This panel is the face of a portable power station and the lower part of its front hand hold, through which fans also draw air. Sides are from the centreline, seen from the front, and heights from the ground. It fills an opening 248 mm wide from height 15 up to a grip, whose seam lies at 231 and rises at 32° beyond 88 to each side. Two shelf screws meet it 20 behind its face, 106 to each side at 205. It holds a 127 x 61 x 1.5 window at 157 over a 116 x 54 display, 13 mm buttons 89.5 to each side of that, and a 15.5 x 7 button at -96.5, 64.5. USB sockets are at 111: type C at -67 and -42.5, type A at -16, 11.2, 38.4 and 65.6. Their board lies 13.7 behind the face. A 170 x 61 mains socket plate sits at 64; four screws from behind, 78 to each side and 35 above and below its middle, hold its ears 11.5 behind the face. Nothing may reach more than 50 behind the face, nor any opening pass a 12.5 ball. 20,000 yearly.

Everything here faces forward, so I mould the panel in flame-retardant PC-ABS with every hole, boss and slot along that one direction, and paint it. The face is 3 mm thick and the skirt 2 mm. A lip reaches 3 mm behind the edges of the opening, so the panel cannot be pulled out through it.

The hand pocket is 46 mm deep with a 3 mm wall, which stays just inside the 50 mm limit. Its sloping floor has 79 slots less than 5 mm high, roughly 2,800 mm² for the air.

The window's recess is 1.7 mm deep, for the 1.5 mm window and 0.2 mm of tape, so the window lies flush. In a recess as deep as the window alone, it would stand 0.2 mm proud. This leaves 1.3 mm of the face under the tape. The opening behind it is 113 x 51, which leaves a ledge at least 5 mm wide for tape.

Plugs push and pull on the lower half, so ribs that reach 11.5 mm behind the outer face run across just below and above the socket plate and above the USB row. Seven bosses hold the board, three of them in the USB row, where plugs load it.

The model, in CadQuery:

```python
"""Front panel. z is the height from the ground; y = 0 is the middle of the power station, so the face lies at y = -206."""

import math
import cadquery as cq

HALF_W, TIP, ROUND = 134, 220, 40  # half width, half length, radius of the corners and lower edges
BOTTOM = 5
WALL = 3
RIB = 1.4
PLAY = 0.2
FACE, KNEE, LEAN = 206, 237, 26  # the end faces lean out above the knee
PANEL_X, PANEL_LOW, PANEL_TOP, PANEL_R, ARCH_R = 124, 15, 263.5, 30, 36
PANEL_BACK, SKIRT, PANEL_LIP = 194.5, 2, 3
RIDGE = 301
PANEL_RIB = FACE - PANEL_BACK
POCKET_X = 88
CEILING = 278
SCOOP = [(207, 95.5, 193, 38), (203, 89.5, 199.5, 34), (190, 87, 208, 31), (175, 86, 219.5, 22), (165, 85, 231, 12), (160, 83.5, 245, 5)]  # |y|, half width, lowest z, corner
SLOT_H, SLOT_Z, SLOT_PITCH, SLOT_ROWS = 4.2, 208, 7.7, (4, 5, 6, 7, 7, 7, 7)  # columns of each row, from the middle out
SLOT_COLUMNS = [(0, 12.5), (15.3, 11), (30, 11), (44, 9.5), (56, 8), (67, 7), (77.5, 6.5)]  # x, length
GRIP_SEAM = 231
GRIP_SEAM_ANGLE = 32
WINDOW_W, WINDOW_H, WINDOW_T, DISPLAY_Z = 127, 61, 1.5, 157
TAPE_T = 0.2  # holds the window in its recess
LCD_W = 116
LCD_H = 54
KEY_D = 13
KEY_X = 89.5
AC_KEY = (-96.5, 64.5)
AC_KEY_SIZE = (15.5, 7)
FRONT_KEYS = [(-KEY_X, DISPLAY_Z), (KEY_X, DISPLAY_Z), AC_KEY]
USB_Z, USB_C_X, USB_A_X = 111, (-67, -42.5), (-16, 11.2, 38.4, 65.6)
USB_A = (12.5, 5.12)
USB_C = (8.34, 2.56)
SOCKET_Z = 64
BEZEL_W, BEZEL_H = 170, 61
BEZEL_SCREWS = [(x, z) for x in (-78, 78) for z in (-35, 35)]
FRONT_RIBS = (SOCKET_Z - 35, SOCKET_Z + 35, 121)
BOARD_DEPTH = 13.7
FRONT_SCREWS = [(-54.5, USB_Z), (-2.4, USB_Z), (52, USB_Z), (-98, 172), (98, 172), (-98, 78), (-98, 51)]
DECK_T = 1.2
DECK_X = 114
TAB_Y = 186
TAB_Z = 205
TAB_W = 11
DECK_FLAT = DECK_X - 2 * DECK_T
TAB_X = DECK_FLAT - TAB_W / 2
SMALL_PILOT = 2.3
PILOT = 3.3


def tan(degrees):
    return math.tan(math.radians(degrees))


def facing(y):
    """The upright workplane at -y, which looks out of the front."""
    return cq.Workplane("XZ", origin=(0, -y, 0))


def block(x0, x1, y0, y1, z0, z1):
    return cq.Workplane().box(x1 - x0, y1 - y0, z1 - z0, centered=False).translate((x0, y0, z0))


def both_sides(points):
    """The right half of an outline, completed with its mirror image."""
    return points + [(-x, y) for x, y in reversed(points)]


def rounded(width, height, r):
    return cq.Sketch().rect(width, height).vertices().fillet(r)


def cones(plane, points, d, length, draft=1.0):
    """Bosses or wells of diameter d on the plane, which widen along its z."""
    return plane.pushPoints(points).circle(d / 2).extrude(length, taper=-draft)


def pilots(plane, points, d, depth):
    """Moulded holes for thread-forming screws."""
    return cones(plane, points, d + 0.1, depth, -0.55)


def body(inset):
    """The case below the cover."""
    return (
        cq.Workplane(origin=(0, 0, BOTTOM + inset))
        .box(2 * (HALF_W - inset), 2 * (TIP - inset), RIDGE, centered=(True, True, False))
        .edges("|Z or <Z")
        .fillet(ROUND - inset)
    )


def between_faces(inset):
    """What lies between the two end faces."""
    y, knee = FACE - inset, KNEE + inset * tan(LEAN / 2)
    return (
        cq.Workplane("YZ")
        .polyline(both_sides([(y, 0), (y, knee), (y + 80 * tan(LEAN), knee + 80)]))
        .close()
        .extrude(HALF_W + 60, both=True)
        .edges("|X")
        .filter(lambda e: abs(e.Center().z - knee) < 1)
        .fillet(20 + inset)
    )


def panel_outline(inset):
    """The opening that the front panel and its grip fill."""
    outline = (
        cq.Sketch()
        .rect(2 * (PANEL_X - inset), PANEL_TOP - PANEL_LOW - 2 * inset)
        .vertices("<Y")
        .fillet(PANEL_R - inset)
        .reset()
        .vertices(">Y")
        .fillet(ARCH_R - inset)
        .reset()
    )
    return facing(PANEL_BACK).pushPoints([(0, (PANEL_LOW + PANEL_TOP) / 2)]).placeSketch(outline).extrude(90, taper=0.7)


def above_seam():
    """The grip's side of the slanted seams."""
    z, run = GRIP_SEAM, 60
    points = [(POCKET_X, z), (POCKET_X + run, z + run * tan(GRIP_SEAM_ANGLE)), (POCKET_X + run, 340)]
    outline = facing(PANEL_BACK).polyline(both_sides(points)).close().val()
    solid = cq.Solid.extrudeLinear(cq.Face.makeFromWires(outline), cq.Vector(0, -70, -70 * tan(3)))
    return cq.Workplane(obj=solid)


def scoop(wall):
    """The hand pocket, grown by a wall."""
    sections = []
    for (y, half, z, r), back, down in zip(SCOOP, (0.7, 0.7, 0.6, 0.7, 0.85, 1), (0.7, 0.75, 0.8, 0.75, 0.55, 0.2)):
        outline = facing(y - back * wall).center(0, z - down * wall + 75).rect(2 * (half + wall), 150).val()
        section = cq.Face.makeFromWires(outline)
        sections.append(section.fillet2D(r + wall / 2, section.Vertices()))
    loft = cq.Solid.makeLoft([section.outerWire() for section in sections])
    sides = [face for face in loft.Faces() if face.geomType() != "PLANE"]
    shell = cq.Shell.makeShell(sides + [sections[0], sections[-1]])
    return cq.Workplane(obj=cq.Solid.makeSolid(shell))


def over_pocket():
    """Above the pocket's walls, whose top falls toward the back."""
    return block(-110, 110, -30, 60, 0, 150).rotate((0, 0, 0), (1, 0, 0), -3).translate((0, -PANEL_BACK, CEILING - PLAY))


def panel_body(wall):
    """An end panel's face, skirt and tongue, solid."""
    return (
        body(WALL + PLAY + wall)
        .intersect(block(-PANEL_X - PANEL_LIP, PANEL_X + PANEL_LIP, WALL - FACE + wall, -PANEL_BACK, PANEL_LOW - PANEL_LIP, 224 - wall))
        .union(panel_outline(PLAY / 2 + wall))
        .intersect(between_faces(wall * WALL / SKIRT))
    )


def end_panel():
    """The panel before its cross ribs, the openings in its face and the bosses for its board and socket plate."""
    pocket = scoop(WALL).intersect(between_faces(WALL / 2))
    slots = facing(SCOOP[-1][0] - 2 * WALL)
    for row, count in enumerate(SLOT_ROWS):
        for x, long in SLOT_COLUMNS[:count]:
            points = {(s * x, SLOT_Z + row * SLOT_PITCH) for s in (-1, 1)}
            slots = slots.pushPoints(list(points)).slot2D(long + 0.4, SLOT_H + 0.4)
    slots = slots.extrude(45, taper=0.6)
    tabs = [(-TAB_X, TAB_Z), (TAB_X, TAB_Z)]
    return (
        panel_body(0)
        .cut(panel_body(SKIRT))
        .union(pocket)
        .cut(scoop(0))
        .cut(above_seam())
        .cut(over_pocket())
        .cut(slots)
        .union(cones(facing(TAB_Y), tabs, 8.5, FACE - TAB_Y - 2, 0.6))
        .cut(pilots(facing(TAB_Y), tabs, PILOT, FACE - TAB_Y - 3))
    )


def cross_ribs(heights, deep):
    """They stiffen an end panel against the push and pull of plugs"""
    tip, root = deep - FACE, WALL / 2 - FACE
    thin = RIB / 2
    thick = thin + (tip - root) * tan(0.6)
    part = cq.Workplane("YZ")
    for z in heights:
        part = part.polyline([(tip, z - thin), (tip, z + thin), (root, z + thick), (root, z - thick)]).close()
    return part.extrude(HALF_W, both=True).intersect(panel_body(SKIRT / 2))


panel = end_panel().union(cross_ribs(FRONT_RIBS, PANEL_RIB))
for points, depth in ((FRONT_SCREWS, BOARD_DEPTH), ([(x, SOCKET_Z + z) for x, z in BEZEL_SCREWS], PANEL_RIB)):
    panel = panel.union(cones(facing(FACE - depth), points, 6, depth - 2))
    panel = panel.cut(pilots(facing(FACE - depth), points, SMALL_PILOT, depth - 2.2))

window = rounded(WINDOW_W + 0.4, WINDOW_H + 0.4, 5.2)
panel = panel.cut(facing(FACE).pushPoints([(0, DISPLAY_Z)]).placeSketch(window).extrude(-WINDOW_T - TAPE_T))

for points, opening in (
    ([(0, DISPLAY_Z)], rounded(LCD_W - 3, LCD_H - 3, 1)),
    ([(0, SOCKET_Z)], rounded(BEZEL_W + 0.4, BEZEL_H + 0.4, 1.2)),
    ([(x, USB_Z) for x in USB_A_X], rounded(USB_A[0] + 1.4, USB_A[1] + 1.4, 0.7)),
):
    panel = panel.cut(facing(FACE).pushPoints(points).placeSketch(opening).extrude(-WALL))

keys_and_usb_c = (
    facing(FACE)
    .pushPoints(FRONT_KEYS[:2])
    .circle(KEY_D / 2 + PLAY)
    .pushPoints([AC_KEY])
    .slot2D(*[size + 2 * PLAY for size in AC_KEY_SIZE])
    .pushPoints([(x, USB_Z) for x in USB_C_X])
    .slot2D(USB_C[0] + 1.4, USB_C[1] + 1.4)
    .extrude(-WALL)
)
panel = panel.cut(keys_and_usb_c)

result = panel
```
